Two upright legs and two yokes form the magnetic core of a smoothing choke, and this is the leg. The yokes' facing surfaces are 106 mm apart, and each offers a seat 60 mm wide and 120 mm deep; non-magnetic spacers of any thickness can be glued between leg and yoke. Each leg carries a coil of 11 turns, both in series, for 480 A direct current with a 300 Hz ripple and crests of 620 A. The choke needs at least 0.2 mH, the steel should stay below 1.5 T, and 4,000 legs a year are wanted.

The leg fills the yoke's seat, 60 x 120 mm, so the flux finds no narrower place. What is left to choose is its height, which sets the air gaps.

At 96 mm there are 5 mm at each end, 20 mm round the whole circuit. That gives 22² x µ0 x 0.0072 / 0.020 = 0.22 mH before fringing. At 620 A the field is µ0 x 22 x 620 / 0.020 = 0.86 T, and fringing adds some. With gaps of 2 mm it would be 2.1 T, far into saturation.

The ripple calls for thin sheets. I stack 0.5 mm electrical steel through the 120 mm depth, about 240 sheets. Each is a plain rectangle of 60 x 96 mm, sheared from strip without a die. The stack is bonded, so no bolt hole takes away section, and then painted.

CAD program (FreeCAD, mm):

```python
"""Core leg."""

import FreeCAD as App
import Part
from FreeCAD import Vector

CORE_W = 60
STACK = 120
LEG_H = 96

result = Part.makeBox(CORE_W, STACK, LEG_H, Vector(-CORE_W / 2, -STACK / 2, 0))
Part.show(result)
```
